A joint passes the push of a pallet truck's lift crank into a rod that runs along the fork. Sizes in mm from the crank pin; z runs along the rod.
- Crank: 25 thick, radius 26 round the pin, with a bush for a 30 pin.
- Rod: M22 x 1.5 thread, adjustable, its tip near z = 90, with a locknut behind.
- Push: up to 62 kN, with the crank turning 28° each lift.
- With the forks down, the crank's shaft lies at z = 51, 49 above the pin. The crank has radius 36 round it. A 57 tube with its weld lies beside the crank on one side; on the other a pad comes down to 21 above the pin. Lifting moves them away.
- From z = 103 on, the fork's ceiling is 22 above.
- Near the floor, often dirty. Needed: 80 a year, alike for both sides.

I mill it from 50 × 40 mm flat bar in S355. At 80 a year a forging die would not pay.

The slot is 26 mm wide, half a millimetre clear of each side of the crank, and runs to z = 84 so that the crank's large boss can dip into it. Behind it stay 34 mm of solid neck for the M22 thread, and the clevis ends at 118.

Full-height tines would come within a millimetre of the tube, and its weld would foul them. From z = 21 to 84 I therefore take 6 mm off both top and bottom, leaving 28 mm; cutting both edges lets the clevis go on either way up, so that the rod's length can be set by half turns, 0.75 mm each. The two tines, 12 × 28 mm each, carry 62 kN at 92 MPa. Round the pin they keep the full 40 mm, and the pin presses them with 86 MPa.

A 5 mm cross hole through one tine takes a spring pin that locks the crank pin. Zinc plating keeps the thread adjustable.

The model, in OpenSCAD:

```openscad
// Clevis.

$fn = 96;
eps = 0.01;

SIDES = [-1, 1];
LINK_T = 25;
CLEVIS_PIN_D = 30;
CLEVIS_LENGTH = 118;

CLEVIS_WIDTH = 50;
CLEVIS_HEIGHT = 40;
CLEVIS_GAP = LINK_T + 1;
CLEVIS_NECK = 34;
CLEVIS_R = 9;
TINE_WAIST = [63, 6];
TINE_Y = (CLEVIS_WIDTH + CLEVIS_GAP) / 4;

side = CLEVIS_HEIGHT / 2;
half = CLEVIS_GAP / 2;
end = CLEVIS_LENGTH - CLEVIS_NECK;

// The gap between the tines, with rounded corners at its closed end.
module gap_profile() {
    hull() {
        translate([-half, -25])
            square([CLEVIS_GAP, 1]);
        for (s = SIDES)
            translate([s * (half - CLEVIS_R), end - CLEVIS_R])
                circle(r = CLEVIS_R);
    }
}

// Along +z from its pin, at the origin; tapped M22 x 1.5. Either way up, the tines' waist clears the torque tube's weld and the web pad.
module clevis() {
    difference() {
        translate([-side, -CLEVIS_WIDTH / 2, -23])
            cube([CLEVIS_HEIGHT, CLEVIS_WIDTH, CLEVIS_LENGTH + 23]);

        rotate([90, 0, 90])
            linear_extrude(CLEVIS_HEIGHT + 2 * eps, center = true)
                gap_profile();

        // waist
        for (s = SIDES)
            translate([s * side, 0, end - TINE_WAIST[0] / 2])
                cube([2 * TINE_WAIST[1], CLEVIS_WIDTH + 2 * eps, TINE_WAIST[0]], center = true);

        // pin
        rotate([90, 0, 0])
            cylinder(d = CLEVIS_PIN_D, h = CLEVIS_WIDTH + 2 * eps, center = true);

        // cross hole in one tine
        translate([0, TINE_Y, 0])
            rotate([0, 90, 0])
                cylinder(d = 5, h = CLEVIS_HEIGHT + 2 * eps, center = true);

        // threaded bore
        translate([0, 0, CLEVIS_LENGTH - 40])
            cylinder(d = 22, h = 40 + eps);
    }
}

clevis();
```
